Behind a hollow robot motor, one piece closes the motor's carrier, supports the rear shaft bearing and carries the brake. Datum: the carrier's end face, plus toward the motor.
- Carrier: bore 70.04 ±0.0095 mm, outside 78 mm; four M2 threads on a 74 mm circle, from 45°.
- Bearing 25 x 37 x 7, from 0 to +7 mm. Its outer ring must slide, and lie within 0.03 mm of the carrier's axis.
- Preload washer, 170 N, from -2 to 0 mm; it rests on the brake.
- Brake: face at -2.5 mm, pilot 36.98 x 0.5 mm, three M2.5 screws on a 57.5 mm circle from 0°, reaching 3.8 mm past its face. Torque 1.4 N m.
- Windings: bore 53.6 mm, down to +3.5 mm. Rotor: down to +8 mm.
- A 3.5 mm motor lead passes at radius 30.25 mm, 180°.
- 800 a year.

Bearing, washer and brake pilot all suit a diameter of 37 mm, so one straight bore serves the three. I turn the plate from 6061 bar and cut that bore in the same chucking as the spigot, which keeps them on one axis.

The spigot is 70.03 ±0.01 mm across and 1.5 mm long, with a mean play of 0.01 mm in the carrier; the tightest pairs overlap by as much, and go together with the carrier warmed. The bore is 37 H6. At worst the spigot has 0.0295 mm of play and the bearing 0.027 mm; half of each puts the outer ring 0.028 mm off the carrier's axis. The drawing lets the bore lie another 0.01 mm off the spigot's axis, which makes 0.038 mm and misses the 0.03 mm. The spigot must be held to the upper half of its limits, 70.03 to 70.04 mm, and the bore to within 0.005 mm of the spigot's axis, both to be measured on the first plates. The worst is then 0.00975 + 0.0135 + 0.005 = 0.028 mm, and the tightest pairs stay as they are. The plate is 4 mm thick inside the spigot, enough for the brake screws' 3.8 mm of thread. Outside it a 2.5 mm rim, 77.6 mm across, takes the four M2 screws. The washer's 170 N puts only about 43 N on each.

A boss 43 mm across supports the bearing over its full width. It passes inside the windings with 5.3 mm to spare and ends 1 mm short of the rotor. The motor lead has a 4.5 mm hole.

The model, in CadQuery:

```python
"""Shoulder brake plate. The carrier's end face, the brief's datum, lies at z = -31.5; +z is toward the motor."""

import math
import cadquery as cq

SLIP = 0.04  # the carrier's bore is so much wider than the motor
TRUE = 0.01  # mean play of the plate's spigot in that bore
LEAD = 0.5  # lead-in chamfer
CARRIER_FLOOR, CARRIER_WALL = 3, 4
PLATE, PLATE_SPIGOT = 4, 1.5
PLATE_SCREWS = 4
BRAKE_PILOT = 0.5
WAVE_ROOM = 2


class Module:
    """Sizes of a dual-joint module. A drive's z runs toward its output, from the seat of the gear."""

    def __init__(self, motor, stack, winding, gap_d, bearing_d, bearing_w, brake):
        self.motor, self.brake = motor, brake
        self.bearing_d, self.bearing_w = bearing_d, bearing_w
        self.carrier = motor + 2 * CARRIER_WALL
        self.stack_top = -CARRIER_FLOOR - 1 - winding
        self.plate_top = self.stack_top - stack - winding - 2
        self.carrier_end = self.plate_top - PLATE_SPIGOT
        self.plate_back = self.plate_top - PLATE
        self.rear_bearing = self.plate_back + BRAKE_PILOT + WAVE_ROOM
        self.lead_r = (motor + gap_d) / 4


SHOULDER = Module(motor=70, stack=14, winding=5, gap_d=51, bearing_d=37, bearing_w=7, brake=64)


def circle_of(pcd, count, start=0.0):
    turns = [math.radians(start + 360 * k / count) for k in range(count)]
    return [(pcd / 2 * math.cos(t), pcd / 2 * math.sin(t)) for t in turns]


def plate_holes(m):
    return circle_of(m.motor + CARRIER_WALL, PLATE_SCREWS, 45)


def brake_holes(m):
    return circle_of(m.brake - 6.5, 3)


def half_section(*corners):
    """Half section of a round piece, for a revolve about z. A corner is (diameter, z) or (diameter, z, chamfer)."""
    points = []
    for k, corner in enumerate(corners):
        before, here, after = (cq.Vector(c[0] / 2, c[1]) for c in (corners[k - 1], corner, corners[(k + 1) % len(corners)]))
        points += [here + (p - here).normalized() * corner[2] for p in (before, after)] if len(corner) > 2 else [here]
    return cq.Workplane("XZ").polyline([(p.x, p.y) for p in points]).close()


def round_section(outside, bore):
    return half_section(*outside, *reversed(bore))


def brake_plate_profile(m):
    boss, top, spigot = m.bearing_d + 6, m.rear_bearing + m.bearing_w, m.motor + SLIP - TRUE
    outside = [(boss, top, LEAD), (boss, m.plate_top), (spigot, m.plate_top, 0.3), (spigot, m.carrier_end), (m.carrier - 0.4, m.carrier_end), (m.carrier - 0.4, m.plate_back)]
    return outside, [(m.bearing_d, top, LEAD), (m.bearing_d, m.plate_back)]


m = SHOULDER

plate = (
    round_section(*brake_plate_profile(m))
    .revolve(360, (0, 0, 0), (0, 1, 0))
    .copyWorkplane(cq.Workplane("XY"))
    .pushPoints(plate_holes(m))
    .hole(2.2)
    .pushPoints(brake_holes(m))
    .hole(2.5)
    .pushPoints([(-m.lead_r, 0)])  # way of the motor lead
    .hole(4.5)
)

result = plate
```
